At the top of a robot cart's welded chassis, two of these tie the left and right posts together, one at each end. The posts are 28.6 mm square steel on 410 mm centres, and a 3 mm plastic deck rests on the part, its underside 4 mm below the post tops. A fitter may lean on the middle of the deck with 500 N. Cables are tied along it, and 60 mm of height below the deck is free. The chassis is powder-coated after welding. We need 1,000 a year.

A member that ties two posts, carries a deck and gives cable mounts a flat face suits square tube: 25.4 mm with a 1.5 mm wall, in mild steel to weld to the posts. Sawn square to 381.4 mm, it fills the space between the posts exactly.

With 500 N in the middle, and the ends counted as free to turn, the moment is 500 × 0.381 / 4 = 48 N m. The section there, less the vent hole, has about 930 mm³, so the stress is just over 50 MPa.

The posts close both ends. A 3.5 mm hole in one wall, halfway along, lets the hot air out during welding. It faces down in the chassis, away from the deck.

The part in FreeCAD (millimetres):

```python
"""Cross tube."""

import FreeCAD as App
import Part
from FreeCAD import Vector

POST_X = 205
POST_SIZE = 28.575
TUBE_SIZE, TUBE_WALL, TUBE_R, VENT_D = 25.4, 1.5, 2.5, 3.5


def rounded_bar(size, r, length):
    """Square bar along Z, centred on the origin, with rounded long edges."""
    bar = Part.makeBox(size, size, length, Vector(-size / 2, -size / 2, -length / 2))
    long_edges = [e for e in bar.Edges if e.BoundBox.ZLength > length / 2]
    return bar.makeFillet(r, long_edges)


length = 2 * POST_X - POST_SIZE

outer = rounded_bar(TUBE_SIZE, TUBE_R, length)
inner = rounded_bar(TUBE_SIZE - 2 * TUBE_WALL, TUBE_R - TUBE_WALL, length)
tube = outer.cut(inner)

vent = Part.makeCylinder(VENT_D / 2, TUBE_SIZE, Vector(0, 0, 0), Vector(1, 0, 0))  # vent for welding

result = tube.cut(vent)
Part.show(result)
```
